- Passes clamping force and thrust to the inner rings of a ball screw's bearing pair; one sits on each side of the pair.
- Shaft: 12 mm, turning at 3,000 rpm.
- Inner rings: 12 mm bore, 17.2 mm outside.
- On one side the part meets the screw's shoulder, only 15 mm in diameter, and runs inside an 18 mm cap bore.
- On the other it meets a lock nut of 22 mm. The housing has a 5 mm thick lip there, bored 23.5 mm, and the nut has to be reached by a spanner from beyond the lip.
- Peak thrust is 2,150 N, on top of the nut's clamping.
- 1,200 a year.

A 15 mm shoulder covers only part of the ring's face, so this ring spreads the force: 17 mm outside, just inside the bearing's 17.2, and 0.5 mm clear of the cap's bore.

The length is 5 mm. That carries the lock nut past the housing's lip, out to where a spanner fits, and the same length serves on the other side, so one piece does for both.

Parallel faces matter most. A wedge here would bend the shaft as the nut is tightened, and the screw would wobble at speed. It is turned and reamed from C45 bar, then both faces are ground. The bore is 12.03 mm, a close slip fit. With only 0.015 mm of play all round, sharp edges on the bore would ride on any radius in the shoulder's corner and hold the face off it. So both have a 0.3 mm chamfer, which clears a radius of up to 0.3 mm and lets the ring go on either way round. At the shoulder, that leaves 51 mm² of contact, which takes the peak thrust at 42 MPa. The nut's clamping comes on top: even with 5 kN of it, the pressure is 139 MPa, under half of C45's yield of about 300 MPa.

The model, in FreeCAD:

```python
"""Spacer."""

import FreeCAD as App
import Part
from FreeCAD import Vector

FIXED_BORE = 12
SPACER_D, SPACER_L, SPACER_PLAY = 17, 5, 0.03
SMALL_EDGE = 0.3  # clears the radius in the shoulder's corner

bore_r = (FIXED_BORE + SPACER_PLAY) / 2

spacer = Part.makeCylinder(SPACER_D / 2, SPACER_L)
spacer = spacer.cut(Part.makeCylinder(bore_r, SPACER_L))
bore_edges = [e for e in spacer.Edges
              if isinstance(e.Curve, Part.Circle) and abs(e.Curve.Radius - bore_r) < 1e-4]
spacer = spacer.makeChamfer(SMALL_EDGE, bore_edges)  # both ends of the bore

result = spacer
Part.show(result)
```
